Under the nose of a tracked planter a drive chain runs between two upright plates 103 mm apart, and its space must be closed from below and in front against soil and hands, yet open for service. From the axle's centre, the chain sweeps 84 mm round the axle and 54 mm round a wheel 197 mm ahead and 64 mm up, which can move 20 mm further ahead; the plates' lower edges run 106 mm below to 74 mm ahead, rise to 27 mm below at 142 mm, then stay level. The plate nearer the machine's middle ends 287 mm ahead; the motor's four M8 bolts and nuts stand 10 mm out from it into the chain's space, at the corners of a 102.5 mm square round the wheel's centre, and move with the wheel. M6 threads 60 mm apart face down at both ends: 143 mm behind and 112.6 mm below, and 308 mm ahead and 148 mm above, under a deck. The crop bed passes 142 mm below, and 80 covers are needed a year.

The cover follows the chain from the rear threads to the deck. I fold it from 2 mm S235: a level floor, a slope, an upright front wall and a flange under the deck. Four 6.6 mm holes take M6 bolts from below, so it drops off for service.

The floor lies just under the rear threads, about 29 mm below the chain and 27 mm above the bed. The front wall leaves 16 mm to the chain with its wheel fully forward.

Along the slope the plates' edges rise faster than the floor and would leave a gap of about 50 mm. There the sheet has side flanges 52 mm high, square to the slope, which close it. The tray is 98 mm wide across them, with 2.5 mm to spare on each side. They stop 38 mm short of the front bend, to clear the motor's nuts.

The level floor is 98 mm wide and has no flanges, so water and fine soil leave through the narrow gaps beside it. Powder coat protects it.

That width keeps fingers out. At 90 mm, the front wall's width, the gaps would be 6.5 mm across and 6.6 mm up to the plates' edges, so 9.3 mm clear, and the chain is about 43 mm away where ISO 13857 asks for 80 mm. At 98 mm they are 2.5 mm across and 7.1 mm clear, for which 20 mm is enough, and still let water out. The wide floor ends 1 mm before the corner of the slope's bend, just short of its curve, so that bend and flanges fold freely; the small notches there stay under 8 mm clear, for which 20 mm is enough too.

CAD program (CadQuery, mm):

```python
"""Chain tray. Closes the chain's room from below and from the front, between the beam that holds the rear threads and the deck.
x is forward, z up. The axle's centre is at x = 148, z = 342; y = 0 is midway between the plates."""

import math
import cadquery as cq
from cadquery.selectors import NearestToPointSelector as Near

SIDES = (-1, 1)  # right, left
BEAM = 60
BEAM_X = 5
BEAM_Z = 260
DECK_Z = 490
CHAIN_TRAY_X = (BEAM_X, 456)
CHAIN_TRAY_HALF = 49
CHAIN_TRAY_BOLT_Y = 30
CLEAR = {3: 3.4, 4: 4.5, 5: 5.5, 6: 6.6, 8: 9, 10: 11, 12: 13.5, 14: 15.5}  # ISO 273 medium
RIVET_NUT_HEAD = 0.6

t, (rear, front) = 2, CHAIN_TRAY_X
low, high, half = BEAM_Z - BEAM / 2 - RIVET_NUT_HEAD - t, DECK_Z - t, CHAIN_TRAY_HALF
heel, knee = cq.Vector(215, 0, low), cq.Vector(front - 19, 0, 325)
slope = math.atan2(knee.z - heel.z, knee.x - heel.x)

# Folded sheet: its lower face, then its upper face, with the bends still sharp
under = [(rear - 20, low), (heel.x, low), (knee.x, knee.z), (knee.x, high), (front + 13, high)]
over = [
    (rear - 20, low + t),
    (heel.x - t * math.tan(slope / 2), low + t),
    (knee.x - t, knee.z + t * math.tan(math.pi / 4 - slope / 2)),
    (knee.x - t, high + t),
    (front + 13, high + t),
]
inside = [over[1], over[2], under[3]]
outside = [under[1], under[2], over[3]]


def bends(corners):
    """Selects the edges across the sheet at three (x, z) corners."""
    a, b, c = [Near((x, 0, z)) for x, z in corners]
    return a + b + c


sheet = (
    cq.Workplane("XZ")
    .polyline(under + over[::-1])
    .close()
    .extrude(half - 2 * t, both=True)
    .edges(bends(inside))
    .fillet(t)
    .edges(bends(outside))
    .fillet(2 * t)
)

# widens the level floor against fingers, and ends short of the bend
floor = cq.Workplane("XY", origin=(rear - 20, 0, low)).box(
    heel.x - 1 - (rear - 20), 2 * half, t, centered=(False, True, False)
)

# Channel along the slope, with its side walls
channel = (
    cq.Workplane(cq.Plane(origin=heel, xDir=(0, 1, 0), normal=knee - heel))
    .workplane(offset=4)
    .moveTo(-half, 52)
    .lineTo(-half, 2 * t)
    .tangentArcPoint((-half + 2 * t, 0), relative=False)
    .lineTo(half - 2 * t, 0)
    .tangentArcPoint((half, 2 * t), relative=False)
    .lineTo(half, 52)
    .lineTo(half - t, 52)
    .lineTo(half - t, 2 * t)
    .tangentArcPoint((half - 2 * t, t), relative=False)
    .lineTo(-half + 2 * t, t)
    .tangentArcPoint((-half + t, 2 * t), relative=False)
    .lineTo(-half + t, 52)
    .close()
    .extrude((knee - heel).Length - 38 - 4)
)

bolts = (
    cq.Workplane("XY")
    .pushPoints([(x, s * CHAIN_TRAY_BOLT_Y) for x in CHAIN_TRAY_X for s in SIDES])
    .circle(CLEAR[6] / 2)
    .extrude(DECK_Z + 10)
)

result = sheet.union(floor).union(channel).cut(bolts)
```
